Two identical cross members under a bench-top slide stainer take its weight to four levelling feet. People also grip them to carry the machine. Positions are in mm, x from the machine's centre and z from the bench.

- With full baths the machine weighs 1,224 N (105 kg plus 36 x 0.55 kg). Half of it bears on each member, spread between its feet.
- The feet are screwed level on site, so that all four bear.
- The member joins the underside of a 2 mm sheet-steel floor at z 34.
- Its feet stand at x ±478. Each has an M8 thread that ends at z 28; the foot's hexagon and lock nut need the space up to z 12.5.
- The side covers' inner faces, at x ±513, limit its length.
- Needed: 400 a year.

A straight member with one section calls for stock tube: S235 box section, 40 x 20 x 2 mm, sawn to 1,004 mm, drilled, welded to the floor and powder coated with it.

Laid flat, the tube fills the height from z 14 to the floor at z 34. Half the machine's weight, spread over the 956 mm between the feet, bends it with 612 x 0.956 / 8 = 73 N m. The section modulus is about 1,340 mm³, so the stress at mid-length is about 55 MPa against a yield of 235 MPa, even without help from the floor.

A 2 mm wall would hold only 1.6 turns of an M8 thread. The lower wall therefore has an 11 mm hole at each foot for a blind rivet nut. The nut's 1.5 mm flange fits between the lock nut and the tube, and its 14 mm body reaches 12 mm into the 16 mm clear height. The upper wall stays whole.

The member is safe to carry the machine by only on taller feet. With its underside at z 14, only 14 mm are free under the tube, and fingers need 25 mm so as not to be crushed when the machine is set down. The tube can't give up the missing 11 mm, since the 9 mm left would not hold the rivet nut. The designer of the feet is therefore asked for a base 20 mm high instead of 8 mm, with the same thread. It raises the whole machine by 12 mm and leaves 26 mm under the tube, or 25.5 mm where a foot is screwed in until its hexagon meets the lock nut. Thread and lock nut rise with the tube, which keeps its shape.

The model, in OpenSCAD:

```openscad
// Bearer. Its underside lies on z = 0, which is z 14 in the brief.

$fn = 96;

SIDES = [-1, 1];
STEEL = 2;
BEARER_W = 40;
BEARER_H = 20;
BEARER_X = 502;
FOOT_X = 478;
eps = 0.01;

// The tube's outline, set in by wall
module outline(wall) {
    r = 2 * STEEL - wall;
    translate([-BEARER_W / 2 + wall + r, wall + r])
        offset(r = r)
            square([BEARER_W - 2 * (wall + r), BEARER_H - 2 * (wall + r)]);
}

difference() {
    rotate([90, 0, 90])
        linear_extrude(height = 2 * BEARER_X, center = true)
            difference() {
                outline(0);
                outline(STEEL);
            }

    for (s = SIDES)
        translate([s * FOOT_X, 0, -eps])
            cylinder(d = 11, h = STEEL + 2 * eps);  // for a rivet nut M8
}
```
